- Closes the underside of a toy quadcopter's arm and gear pod, and supports the motor's lower end. It comes off for changing the gear.
- Datum: x from the arm's hinge, y = 0 on its centreline, z from the ground.
- Pod: 11.4 mm radius round x = 34, narrowing to 12.4 mm wide at x = 18.5; wall 0.9 mm, edge at z = 8.0.
- Beam: 8 mm wide, open below from x = 10 to the pod, joint face at z = 14.9.
- Body: the stub that carries the hinge reaches x = 9.6 under the open arm. As the arm folds, the beam's underside, at z = 13.7, passes 0.2 mm above the stub's sill.
- Pilot holes for 1.4 mm screws at x = 45.4 (z = 8.0) and x = 17.4 (z = 14.9).
- Motor: 7.0 mm across at x = 23.2, face at z = 10.6, shaft to z = 7.4. Its pinion is 4.6 mm across and starts at z = 7.8.
- Gear: 18.5 mm across at x = 34, from z = 8.2. Its 3.2 mm clip starts at z = 7.85; its 1.5 mm shaft ends at z = 6.7.
- A 1.8 mm lamp shines down at x = 13.2.
- Motor heat must escape. Left and right arms; 800,000 a year.

One ABS moulding does the floor, the beam's strip and the motor's support. It is symmetrical about the arm's centreline, so it fits both hands.

The pod's floor is 1.0 mm thick with its top at z = 7.5, which leaves 0.35 mm under the clip. A 3.3 mm hole clears the rotor shaft and a 3.7 mm hole the motor's. Four curved slots, 2.2 mm wide, let air through.

A cradle rises to z = 12.6 and takes the last 2 mm of the can. It stops 0.7 mm past the motor's axis, because the gear's teeth begin 0.9 mm further on. Below the can, a 5.6 mm pocket, open towards the gear, leaves the pinion 0.5 mm.

The strip under the beam starts 0.15 mm beyond the arm's own floor, so the cover drops straight off when its two screws are out. The inner screw's boss hangs from the strip down to the pod's level and takes a 10 mm screw. The lamp sits in a 1.9 mm hole behind a shallow window.

The model, in CadQuery:

```python
"""Arm cover."""

import math
import cadquery as cq

WALL, SKIN = 1.0, 0.9  # SKIN is the wall of the arm's pod
RIB_DRAFT = math.tan(math.radians(0.6))
SHUT_OFF = math.tan(math.radians(3.0))
CLEAR_D = 1.7
SINK_D = 3.0
REACH, BEAM_HALF, BEAM_LOW, BEAM_TOP, BEAM_CHAMFER = 34.0, 4.0, 13.7, 20.3, 0.8
BEAM_SEAM, ARM_PARTING = 14.9, 17.2
ROOT_END = 10.0
POD_R, POD_END, POD_END_HALF, POD_END_R = 11.4, 18.5, 6.2, 2.5
POD_LOW, POD_SEAM, POD_TOP, POD_CHAMFER = 6.5, 8.0, 23.3, 1.6
CAP_TOP = 31.5
CAP_LIP = 0.9
POD_SCREWS = [(45.4, 7.0, POD_SEAM), (17.4, 8.0, BEAM_SEAM)]  # x, face under the head, joint face
POD_BOSS_D, POD_BOSS_RIM = 3.7, 0.6
VENT_R, VENT_W, VENT_ARC, VENT_HOLE_D, PINION_VENT_D = 5.6, 2.2, 36, 3.3, 3.7
LAMP_X, LAMP_WINDOW_L, LAMP_WINDOW_W, LAMP_RECESS, ARM_LAMP_D = 13.2, 3.2, 2.4, 0.4, 1.8
MODULE = 0.4
PINION_TEETH = 9
GEAR_TEETH = 45
MOTOR_X = REACH - MODULE * (PINION_TEETH + GEAR_TEETH) / 2
MOTOR_D = 7.0
MOTOR_LENGTH = 20.0
MOTOR_FACE = CAP_TOP - CAP_LIP - MOTOR_LENGTH
PINION_ROOM_D = 5.6


def outline(corners, z=0.0, inset=0.0):
    """A closed wire at height z through corners (x, y, radius), anticlockwise, drawn in by inset."""
    points, edges, stops = [cq.Vector(c[0], c[1], z) for c in corners], [], []
    for k, corner in enumerate(corners):
        before, after = (points[k] - points[k - 1]).normalized(), (points[(k + 1) % len(points)] - points[k]).normalized()
        inward = cq.Vector(-before.y - after.y, before.x + after.x, 0) * (1 / (1 + before.dot(after)))
        tip, turn = points[k] + inward * inset, math.atan2(before.cross(after).z, before.dot(after))
        if len(corner) > 2:
            radius = math.copysign(corner[2], turn) - inset
            run = abs(radius * math.tan(turn / 2))
            stops.append((tip - before * run, tip + inward * (radius * (1 - math.cos(turn / 2))), tip + after * run))
        else:
            stops.append((tip,))
    for k, stop in enumerate(stops):
        if len(stop) > 1:
            edges.append(cq.Edge.makeThreePointArc(*stop))
        if (stops[(k + 1) % len(stops)][0] - stop[-1]).Length > 1e-6:
            edges.append(cq.Edge.makeLine(stop[-1], stops[(k + 1) % len(stops)][0]))
    return cq.Wire.assembleEdges(edges)


def drafted(corners, *levels):
    """A solid of that plan through levels (z, inset)."""
    return cq.Workplane(obj=cq.Solid.makeLoft([outline(corners, z, inset) for z, inset in sorted(levels)], True))


def rectangle(x0, x1, y0, y1, *radius):
    return [(x0, y0, *radius), (x1, y0, *radius), (x1, y1, *radius), (x0, y1, *radius)]


def slab(x0, x1, y0, y1, z0, z1):
    return cq.Workplane("XY", origin=(x0, y0, z0)).box(x1 - x0, y1 - y0, z1 - z0, centered=False)


def rib(corners, root, tip, draft=RIB_DRAFT):
    """A rib or pocket that has its plan at the tip and widens toward the root."""
    return drafted(corners, (root, -abs(tip - root) * draft), (tip, 0))


def post(x, y, d, root, tip, draft=RIB_DRAFT):
    """A boss or cored hole that has its diameter at the tip and widens toward the root."""
    height = abs(tip - root)
    return cq.Workplane(obj=cq.Solid.makeCone(
        d / 2 + height * draft, d / 2, height, cq.Vector(x, y, root), cq.Vector(0, 0, math.copysign(1, tip - root))))


def pin(x, y, d, z0, z1):
    return cq.Workplane("XY", origin=(x, y, z0)).circle(d / 2).extrude(z1 - z0)


def pod(*levels):
    """The pod's plan, a circle round the gear drawn out to a flat end behind the motor, through levels (z, inset)."""
    flank = math.asin(POD_R / math.hypot(REACH - POD_END, POD_END_HALF)) - math.atan2(POD_END_HALF, REACH - POD_END)
    far = POD_END_HALF + (REACH + POD_R - POD_END) * math.tan(flank)
    return drafted([(POD_END, -POD_END_HALF, POD_END_R), (REACH + POD_R, -far, POD_R), (REACH + POD_R, far, POD_R), (POD_END, POD_END_HALF, POD_END_R)], *levels)


def beam(start, end, *levels):
    """A length of the beam, through levels (z, inset)."""
    return drafted(rectangle(start, end, -BEAM_HALF, BEAM_HALF), *levels)


def beam_floor(start, end):
    return beam(start - 2, end + 2, (BEAM_LOW, BEAM_CHAMFER), (BEAM_SEAM - 0.5, 0.03), (BEAM_SEAM, 0.03)).intersect(slab(start, end, -10, 10, 0, POD_TOP))


def arm_cover_holes():
    return [post(x, 0, CLEAR_D - 0.1, head - 0.1, seat).union(pin(x, 0, SINK_D - 0.1, POD_LOW - 1, head)) for x, head, seat in POD_SCREWS]


def vent_slot():
    """One arc-shaped vent with round ends, on the +x side of the gear's axis."""
    inner, outer, half = VENT_R - VENT_W / 2, VENT_R + VENT_W / 2, math.radians(VENT_ARC / 2)
    c, s = math.cos(half), math.sin(half)
    end_x, end_y = VENT_R * c - VENT_W / 2 * s, VENT_R * s + VENT_W / 2 * c
    return (
        cq.Workplane("XY", origin=(REACH, 0, POD_LOW))
        .moveTo(inner * c, -inner * s)
        .threePointArc((inner, 0), (inner * c, inner * s))
        .threePointArc((end_x, end_y), (outer * c, outer * s))
        .threePointArc((outer, 0), (outer * c, -outer * s))
        .threePointArc((end_x, -end_y), (inner * c, -inner * s))
        .close()
        .extrude(WALL)
    )


def make_arm_cover():
    floor, edge = POD_LOW + WALL, (ARM_PARTING - POD_SEAM) * RIB_DRAFT
    cover = pod((POD_LOW, POD_CHAMFER + edge), (POD_SEAM - 0.4, edge), (POD_SEAM, edge))
    cover = cover.cut(pod((floor, 2.2), (POD_SEAM, 1.5)))
    # strip under the beam; it ends clear of the stub, so that the cover comes off with its two screws
    cover = cover.union(beam_floor(ROOT_END + 0.15, POD_END - 0.25))
    # riser that closes the pod's end
    riser = [outline(rectangle(POD_END + out, POD_END + inner, -half, half), z)
             for z, out, inner, half in ((POD_SEAM - 0.3, 0.15, 1.5, BEAM_HALF - WALL - 0.17), (BEAM_SEAM, -0.35, 1.35, BEAM_HALF - WALL - 0.27))]
    cover = cover.union(cq.Workplane(obj=cq.Solid.makeLoft(riser, True)))
    # lip inside the pod's wall, cradle under the motor, and the pinion's room through both
    inside = pod((floor, SKIN + 0.2), (MOTOR_FACE + 2, SKIN + 0.27)).intersect(slab(POD_END, MOTOR_X + 0.7, -12, 12, 0, POD_TOP))
    lip = inside.intersect(slab(POD_END, MOTOR_X + 0.7, -12, 12, 0, POD_SEAM + 1.2)).cut(pod((POD_LOW, WALL + 1.4), (POD_TOP, WALL + 1.2)))
    cover = cover.union(lip)
    cover = cover.union(post(MOTOR_X, 0, MOTOR_D + 2.5, floor, MOTOR_FACE + 2).intersect(inside))
    cover = cover.cut(post(MOTOR_X, 0, PINION_ROOM_D, MOTOR_FACE, floor))
    # lamp window with its seat, and screw bosses
    window = rectangle(LAMP_X - LAMP_WINDOW_L / 2, LAMP_X + LAMP_WINDOW_L / 2, -LAMP_WINDOW_W / 2, LAMP_WINDOW_W / 2)
    cover = cover.union(drafted(window, (BEAM_SEAM, -0.9), (BEAM_SEAM + LAMP_RECESS, -0.7)))
    for x, head, seat in POD_SCREWS:
        cover = cover.union(post(x, 0, POD_BOSS_D, seat, head - POD_BOSS_RIM))
    cover = cover.cut(post(MOTOR_X, 0, MOTOR_D + 0.06, BEAM_SEAM + 1, MOTOR_FACE - 0.05))
    for hole in [rib(window, BEAM_LOW, BEAM_LOW + LAMP_RECESS, SHUT_OFF), pin(LAMP_X, 0, ARM_LAMP_D + 0.1, BEAM_LOW, BEAM_TOP), *arm_cover_holes()]:
        cover = cover.cut(hole)
    # vents
    cover = cover.cut(pin(MOTOR_X, 0, PINION_VENT_D, POD_LOW, floor))
    cover = cover.cut(pin(REACH, 0, VENT_HOLE_D, POD_LOW, floor))
    for k in range(4):
        cover = cover.cut(vent_slot().rotate((REACH, 0, 0), (REACH, 0, 1), 90 * k))
    return cover


result = make_arm_cover()
```
